In a waterjet head a sapphire orifice, 2.5 mm across and 1.5 mm thick, sits in a round steel seat 4 mm across and 1.6 mm deep. The seat's flat floor has a 1 mm hole for the jet. This part fills the space round the sapphire: it holds it central and stops 380 MPa water from creeping past it. The jewel is pushed into the ring from below, then both are pressed into the seat from above. The water presses on the whole top, and the ring is renewed with the jewel. The yearly need is 300 for new heads.

A metal ring would need a very close fit on a brittle jewel. A plastic one can be made slightly too big and still go in, and the water then presses it tighter. Acetal cuts cleanly and hardly swells in water.

The ring is 4.1 mm outside for the 4 mm seat and 2.4 mm inside for the 2.5 mm jewel, so it grips both by 0.1 mm on the diameter. It is 1.3 mm high, 0.2 mm lower than the jewel, whose top lies 0.1 mm below the seat's rim. A ring as high as the jewel doesn't stay below the rim: its 12.38 mm³ of acetal is squeezed into a space that holds only 12.25 mm³ up to there, so it rises and can be pinched in the metal joint above. The lower ring's section shrinks from 8.68 to 7.66 mm² as it goes in, so even if all of that turns into height it then stands 1.47 mm high, 0.13 mm below the rim, and can't hold the joint open.

Outside and bore are turned in one chucking, since any runout between them would put the jet off centre. Both lower edges have a 0.25 mm chamfer: the inner one leads the jewel in, the outer one leads the ring into its seat.

CAD program (CadQuery, mm):

```python
"""Jewel ring."""

import cadquery as cq

JEWEL_D = 2.5
JEWEL_T = 1.5
RING_T = JEWEL_T - 0.2  # squeezed in, it grows to 1.47 at most, and stays below the seat's rim at 1.6
JEWEL_SEAT, JEWEL_GRIP, JEWEL_LEAD = 4, 0.1, 0.25

result = (
    cq.Workplane("XY")
    .circle((JEWEL_SEAT + JEWEL_GRIP) / 2)
    .circle((JEWEL_D - JEWEL_GRIP) / 2)
    .extrude(RING_T)
    .faces("<Z")
    .edges()
    .chamfer(JEWEL_LEAD)
)
```
